Each drumstick motor on our robot sits on a thin wooden post, 7.5 mm wide and 2 mm thick, which stands only 1.2 mm deep in the deck. Design the piece that steadies this post on the side towards which it leans.

On that side the angle between post and deck is 85.6°. Both faces are flat beech. Along the deck there is at least 18 mm free, measured from the post's face. Each stroke of the stick puts a bending moment of up to 24 N mm on the post's foot, several times a second.

There are two such posts in a robot, so make four pieces a year.

On its own, the 1.2 mm deep joint would have to resist 24 N mm with about 24 / 1.2 = 20 N on its edges, at every beat. A brace that bears on the post 13 mm up needs only 24 / 13 = 1.8 N.

It is therefore a small triangle of 2 mm beech, 13 mm high with a foot 14.5 mm long, sawn from flat stock. The foot gives 29 mm² of glue on the deck and stays inside the 18 mm that is free. The edge against the post is sawn 4.4° off square, so it touches over its whole height; a square edge would leave a 1 mm wedge of glue. The long side slopes at 45° and ends in a flat about 0.5 mm wide at the top.

The part in build123d (millimetres):

```python
"""Acute brace."""

from math import radians, tan
from build123d import *

LATH_T = 2
BRACE_H = 13
BRACE_FOOT = 14.5
BRACE_ANGLE = 45
UPRIGHT_SKEW = 4.4


def profile(points, plane=Plane.XZ, radius=0):
    """A closed outline; here points are (distance from the post's face along the deck, height above the deck)."""
    with BuildSketch(plane) as outline:
        with BuildLine():
            Polyline(*points, close=True)
        make_face()
        if radius:
            fillet(outline.vertices(), radius)
    return outline.sketch


skew = UPRIGHT_SKEW

top = BRACE_FOOT - BRACE_H * tan(radians(BRACE_ANGLE))
with BuildPart() as part:
    extrude(profile([(0, 0), (BRACE_FOOT, 0), (top, BRACE_H), (BRACE_H * tan(radians(skew)), BRACE_H)], Plane.YZ), LATH_T / 2, both=True)

result = part.part
```
